Both legs of an 11 kg walking robot hang under this part, and the trunk stands on it. Origin in the middle, x forward, y to the left.

Under it, at y = ±73, sits a hip block, 13 mm fore and aft. Its M3 screws come up from below at x = 0, 10 mm either side of the block's middle, and thread into the plate, without nuts. On top stand four 5 mm rods at (±10, ±100), and a valve manifold over x −26 to 2, y ±28, with M3 screws at x −19 and −5, y ±20. Valves reach forward to x = 30. A sensor stand takes 2.5 mm screws at (±9.5, −106.5).

Side struts lap it from y = ±124 outward, with 2.5 mm screws at x ±9, y ±131 and ±143. Side panels limit the width to 350 mm.

The hip muscles press each block upward with up to 890 N, against rods and manifold. Two are built a year.

All the neighbours meet one level, so a flat plate does the job: 300 mm across, 36 mm wide along the arms, and 60 × 64 mm in the middle under manifold and valves.

Thickness comes from the hip load. The plate is pressed up against the manifold, whose edge is at 28 mm, and the rods at 100 mm. If the block's two screws share the 890 N, the moment at the inner one is 334 N × 35 mm = 11.7 N m. Less the 3 mm thread, the section is 33 mm wide. At 5 mm thick that gives 85 MPa. At 3 mm it would be 236 MPa, which leaves little below the yield of 6061-T6.

Five millimetres is also enough for M3 threads in the plate itself, which the hip screws need. All other holes are clearance holes, as their screws bite in the rods, manifold, struts and stand.

The outline is laser-cut with 4 mm corners. The holes are drilled, the hip holes tapped, and the plate is tumbled.

The model, in build123d:

```python
"""Pelvis."""

from functools import cache
from build123d import *

LEG_Y = 73                      # middle of a leg from the middle of the trunk
CLEAR = {2: 2.4, 2.5: 2.9, 3: 3.4, 4: 4.5}
ROD_Y = 10
PLATE_T, PLATE_HALF, ARM_W = 5, 150, 36
STRUT_HOLES = [(x, y) for x in (-9, 9) for y in (131, 143)]
LOWER_RODS = [(x, y) for x in (-10, 10) for y in (-100, 100)]
MANIFOLD_W = 56
MANIFOLD_HOLES = [(x, y) for x in (-19, -5) for y in (-20, 20)]
VALVE_FRONT = 30
STAND_Y = -104
STAND_T = 5
STAND_SCREWS_X = 9.5


def level(z):
    return Plane.XY.offset(z)


def bores(plane, spots, d, depth):
    """Round holes from a face inward."""
    with BuildSketch(plane) as holes:
        with Locations(*spots):
            Circle(d / 2)
    extrude(holes.sketch, amount=-depth, dir=plane.z_dir, mode=Mode.SUBTRACT)


def arm_holes():
    return [(x, s * y) for x, y in STRUT_HOLES for s in (-1, 1)]


HIP_SCREWS = [(0, s * LEG_Y + y) for s in (-1, 1) for y in (-ROD_Y, ROD_Y)]
STAND_SCREWS = [(s * STAND_SCREWS_X, STAND_Y - STAND_T / 2) for s in (-1, 1)]


@cache
def make_pelvis():
    """The hips hang under it; rods, manifold and the lower struts are screwed to it."""
    with BuildPart() as plate:
        with BuildSketch() as outline:
            Rectangle(ARM_W, 2 * PLATE_HALF)
            Rectangle(2 * VALVE_FRONT, MANIFOLD_W + 8)
            fillet(outline.vertices(), 4)
        extrude(amount=PLATE_T)
        top = level(PLATE_T)
        bores(top, LOWER_RODS + MANIFOLD_HOLES, CLEAR[3], PLATE_T)
        bores(top, arm_holes() + STAND_SCREWS, CLEAR[2.5], PLATE_T)
        bores(top, HIP_SCREWS, 3, PLATE_T)  # M3
    return plate.part


result = make_pelvis()
```
